A small servo drives a toothed belt in a robot's wrist, and must be held so that it can be shifted at least 1 mm each way to tension the belt. From the servo's axis: its flange is 40 mm square and 5 thick, with a 30 mm pilot 2.5 high and holes for four M3 screws on a 46 mm circle, on the diagonals. The housing offers two pads 22 mm high with M4 tapped holes at ±33, on a line within 10° of the belt's, either side of a 54 mm opening. A second servo, also 40 square, passes 44 mm to one side, and the pulley starts 12 mm above the pads. The belt pulls with up to 140 N, 17 mm above the pads; 800 a year.

A flat adapter is enough, since all the adjustment lies in one plane. I cut it from 4 mm S235 by laser, tap it and plate it with zinc.

The middle is 44 × 41 mm. Its half-width of 20.5 leaves 3.5 mm to the second servo. Two ears, 16 high, reach out to ±41 over the pads. Each has a slot for M4 with 1.5 mm of travel each way, nearly in line with the belt.

The M3 threads are in the plate, so the screws go in from the servo's flange and nothing stands up under the pulley. A 30.6 mm hole clears the pilot.

The belt's tilt gives 140 × 17 / 66 = 36 N at each screw. At an ear's root that is 36 × 11 / (16 × 4² / 6) = 9 MPa.

The part in FreeCAD (millimetres):

```python
"""Wrist motor plate."""

import math
import FreeCAD as App
import Part
from FreeCAD import Vector

CLEAR = {3: 3.4, 4: 4.5, 5: 5.5, 6: 6.6, 8: 9, 10: 11, 16: 18}


def ring(count, circle, first=0):
    return [(circle / 2 * math.cos(a), circle / 2 * math.sin(a)) for a in (math.radians(first + 360 * k / count) for k in range(count))]


WRIST_MOTOR = {"pilot": 30, "circle": 46, "screw": 3}

PLATE_T = 4
PLATE_SLOT = 33
PLATE_R = 2
WRIST_PLATE = [(u * way, v * way) for way in (1, -1) for u, v in ((-22, -20.5), (22, -20.5), (22, -8), (41, -8), (41, 8), (22, 8))]


def prism(wire, height):
    return Part.Face(wire).extrude(Vector(0, 0, height))


def rods(d, height, spots=((0, 0),)):
    return [Part.makeCylinder(d / 2, height, Vector(u, v, 0)) for u, v in spots]


def slot(u, v, d, travel):
    r = d / 2
    a, b = u - travel, u + travel
    return Part.Wire([
        Part.LineSegment(Vector(a, v - r, 0), Vector(b, v - r, 0)).toShape(),
        Part.Arc(Vector(b, v - r, 0), Vector(b + r, v, 0), Vector(b, v + r, 0)).toShape(),
        Part.LineSegment(Vector(b, v + r, 0), Vector(a, v + r, 0)).toShape(),
        Part.Arc(Vector(a, v + r, 0), Vector(a - r, v, 0), Vector(a, v - r, 0)).toShape(),
    ])


corners = [Vector(u, v, 0) for u, v in WRIST_PLATE]
plate = prism(Part.makePolygon(corners + corners[:1]), PLATE_T)
upright = [e for e in plate.Edges if e.BoundBox.ZLength > PLATE_T / 2]
plate = plate.makeFillet(PLATE_R, upright)

cutters = rods(WRIST_MOTOR["pilot"] + 0.6, PLATE_T)
for u in (-PLATE_SLOT, PLATE_SLOT):
    cutters.append(prism(slot(u, 0, CLEAR[4], 1.5), PLATE_T))
cutters += rods(WRIST_MOTOR["screw"], PLATE_T, ring(4, WRIST_MOTOR["circle"], 45))

result = plate.cut(cutters)
Part.show(result)
```
